A reed valve in a vacuum pump's oil box throws oil spray with every pulse of exhaust gas. A shield must keep that spray from flying straight into the exhaust port, yet let the gas out freely.

Origin: on the valve's seat above the shaft, at mid-stage. x runs across, y toward the motor, z up.

- Gas comes from two 9 mm holes at (-16, ±9.5) and blows mainly toward -x.
- Port: 20 mm bore at (-32, -22.5), its lower end at z = 27.
- Fixing: on the flat top of the reed's clamp, z = 2.2, x = 2 to 19, under the heads (8.5 mm) of two M5 screws at (12, ±9.5).
- The clamp is 34 mm wide and rises from x = 2 to z = 5.7 at x = -22.5.
- The valve lies in an oil pool. Its side rims, at x = -35 and 24, reach z = 3 at their lowest. The front rim starts at y = -19.5 and reaches z = 4.
- Oil mist, up to 90 °C.
- Quantity: 4,000 a year.

Spray flies toward -x and to the front, where the port is, so the shield closes those sides and the top, apart from narrow gaps under the front flap and at its riser end, and leaves the motor side open. Most of the gas has to turn back before it can rise to the port, and drops oil on the way.

It carries almost no load, so 1 mm DC01 sheet is enough, laser-cut, bent four times and welded at one corner.

- **Foot and riser.** The foot lies under the two screws. The riser stands at x = 3.5, 1.5 mm clear of where the clamp starts to rise.
- **Roof and lip.** The roof's underside is 15 mm above the clamp's flat top. The lip at x = -30 comes down to the foot's level, 0.8 mm below the pool's lowest rim, so oil closes the gap under it.
- **Front flap.** It hangs 2.5 mm in front of the clamp and ends 1.2 mm above the front rim. Its bend is 29.5 mm wide and stays 1 mm clear of the bends at both ends of the roof.
- **Closed corner.** With the flap no wider than its bend and the lip no wider than the roof, their edges would be 2.5 mm apart, straight under the port's bore, and some spray could still fly into the port. So below their bends the flap runs on by 3 mm, to x = -31, and the lip by 1.5 mm, to y = -19.5, where they meet. The added strips end level with the flap's lower edge, clear of the front rim. A TIG weld joins them and fills the 2 x 1.5 mm hole that the bends leave above them.
- **Way out.** Above the oil the open side is about 33 x 14 mm, roughly 460 mm² against 127 mm² for the holes.

CAD program (build123d, mm):

```python
"""Baffle. Its front flap turns the spray away from the exhaust.

z = 0 is the clamp's flat top, 2.2 above the valve's seat.
"""

from build123d import *

CLEAR = {3: 3.4, 4: 4.5, 5: 5.5, 6: 6.6, 8: 9, 12: 13.5}
REED_SCREWS = [(12, -9.5), (12, 9.5)]
BAFFLE_T, BAFFLE_W, BAFFLE_PATH = 1, 36, [(20, 0), (3.5, 0), (3.5, 15), (-30, 15), (-30, 0)]
FLAP_AT, FLAP_END = 19.5, 3
CUT = Mode.SUBTRACT


def level(z):
    return Plane.XY.offset(z)


def outline(corners):
    with BuildSketch(mode=Mode.PRIVATE) as sketch:
        Polygon(*[c[:2] for c in corners], align=None)
        for x, y, r in corners:
            if r:
                fillet(sketch.vertices().sort_by_distance((x, y, 0))[0], r)
    return sketch.face()


def prism(plane, corners, height, taper=0, mode=Mode.ADD, blend=0):
    """An outline, extruded; it narrows away from the plane by the taper, and blend rounds its top."""
    with BuildPart(mode=Mode.PRIVATE) as body:
        extrude(outline(corners), height, dir=(0, 0, 1))
        if taper:
            draft(body.faces() - body.faces().filter_by(Plane.XY), Plane.XY, taper if height > 0 else -taper)
        if blend:
            fillet(body.edges().group_by(Axis.Z)[-1], blend)
    add(plane * body.part, mode=mode)


def bosses(plane, places, d, height, taper=0, mode=Mode.ADD):
    for place in places:
        extrude(plane * Pos(place) * Face(Wire.make_circle(d / 2)), height, dir=plane.z_dir, taper=taper, mode=mode)


def holes(plane, places, d, depth, taper=0):
    bosses(plane, places, d, -depth, taper, CUT)


t = BAFFLE_T
(foot, _), (riser, _), (_, roof), (lip, _), _ = BAFFLE_PATH
section = [(foot, 0, 0), (foot, t, 0), (riser + t, t, t), (riser + t, roof + t, 2 * t), (lip - t, roof + t, 2 * t),
           (lip - t, 0, 0), (lip, 0, 0), (lip, roof, t), (riser, roof, t), (riser, 0, 2 * t)]
flap = [(0, roof, 0), (0, roof + t, 0), (-FLAP_AT - t, roof + t, 2 * t), (-FLAP_AT - t, FLAP_END, 0), (-FLAP_AT, FLAP_END, 0), (-FLAP_AT, roof, t)]
corner = [(lip - t, -FLAP_AT - t, 0), (lip + 2 * t, -FLAP_AT - t, 0), (lip + 2 * t, -FLAP_AT, 0), (lip, -FLAP_AT, 0),
          (lip, -BAFFLE_W / 2, 0), (lip - t, -BAFFLE_W / 2, 0)]
weld = [corner[0], corner[1], (lip + 2 * t, -BAFFLE_W / 2, 0), corner[5]]
with BuildPart() as p:
    prism(Plane.XZ.offset(-BAFFLE_W / 2), section, BAFFLE_W)
    prism(Plane.YZ.offset(lip + 2 * t), flap, riser - lip - 4 * t)
    prism(level(FLAP_END), corner, roof - t - FLAP_END)  # below their bends, flap and lip run on until they meet
    prism(level(roof - t), weld, 2 * t)  # fills the hole between the bends, which lies under the port
    holes(level(t), REED_SCREWS, CLEAR[5], t)

result = p.part
```
